A rubber boot seals the rocking stop pin on a robot's cast base, and its flange, 94 x 208 mm and 2 mm thick, must be pressed down to 1.6 mm on four M6 threads at ±37 mm across and ±94 mm along from the boot's centre. The boot's neck is an oval with 104 mm straight sides and ends of 33 mm radius; from 8 mm above the flange it swells to a radius of about 46 mm, and it is already in place with the pin inside it when this part goes on. Dust and splashes reach the place, and 600 are needed a year, two to each boot.

The flange has to be clamped under a fold that is 91 mm wide, while the neck is only 66 mm. A closed frame that fits the neck would have to be forced over the fold, so each piece is a U that slides in from one end. At 3 mm thick it passes easily under the fold.

It is laser-cut from mild steel sheet, deburred and blackened. The slot is 67 mm wide, which leaves 0.5 mm round the neck, and the outside follows the flange. Two 6.6 mm holes take the screws at the closed end. A 10 mm screw head there clears the fold by 5 mm.

The two halves stop 1 mm short of each other. Their legs are 13.5 mm wide and reach 94 mm from the screws, so the flange is hardly pressed at the middle of its long sides. That is the price of keeping the screws clear of the fold.

The plates miss the 1.6 mm there. To squeeze the rubber by 0.4 mm takes about 0.75 MPa, or 10 N on each millimetre of leg, and this load would bend even the straight 51 mm of a leg up by 1.4 mm. A thicker plate would still tip up about its two screws, which stand only 10 mm from its end. The middle of the long sides therefore stays practically unpressed, at 2 mm, and on a dry face would let dust and water in.

So the flange is bedded in an elastic sealant that sticks to iron and to the boot's rubber. Before the boot is set down, an unbroken 3 mm bead is laid on the clean base, 7 mm outside the line of the neck, where it runs under the legs and inside the screws. The plates go on while it is wet, and it cures before the pin is rocked. A worn boot has to be cut free, and the new one bedded afresh.

CAD program (FreeCAD, mm):

```python
"""Bellows plate."""

import FreeCAD as App
import Part
from FreeCAD import Vector

CLEAR = {3: 3.4, 4: 4.5, 5: 5.5, 6: 6.6, 8: 9, 10: 11, 12: 13.5, 16: 17.5, 20: 22}
BELLOWS_L = 104
BELLOWS_NECK = 33
BELLOWS_FLANGE = (94, 208)
STOP_SCREWS = [(a * 37, b * 94) for b in (1, -1) for a in (-1, 1)]


def make_slot(spacing, width, thickness):
    """A slot along y, its end centres spacing apart."""
    r, y = width / 2, spacing / 2
    sides = [
        Part.LineSegment(Vector(r, -y, 0), Vector(r, y, 0)),
        Part.Arc(Vector(r, y, 0), Vector(0, y + r, 0), Vector(-r, y, 0)),
        Part.LineSegment(Vector(-r, y, 0), Vector(-r, -y, 0)),
        Part.Arc(Vector(-r, -y, 0), Vector(0, -y - r, 0), Vector(r, -y, 0)),
    ]
    wire = Part.Wire([s.toShape() for s in sides])
    return Part.Face(wire).extrude(Vector(0, 0, thickness))


# the legs are too limber to seal the flange's long sides: it is bedded in sealant, 7 outside the neck
width, length = BELLOWS_FLANGE
plate = Part.makeBox(width, length / 2 - 0.5, 3, Vector(-width / 2, 0.5, 0))
plate = plate.makeFillet(3, [e for e in plate.Edges if e.BoundBox.ZLength > 2])
holes = [Part.makeCylinder(CLEAR[6] / 2, 3, Vector(x, y, 0)) for x, y in STOP_SCREWS[:2]]
plate = plate.cut(holes)
plate = plate.cut(make_slot(BELLOWS_L, 2 * BELLOWS_NECK + 1, 3))

result = plate.removeSplitter()
Part.show(result)
```
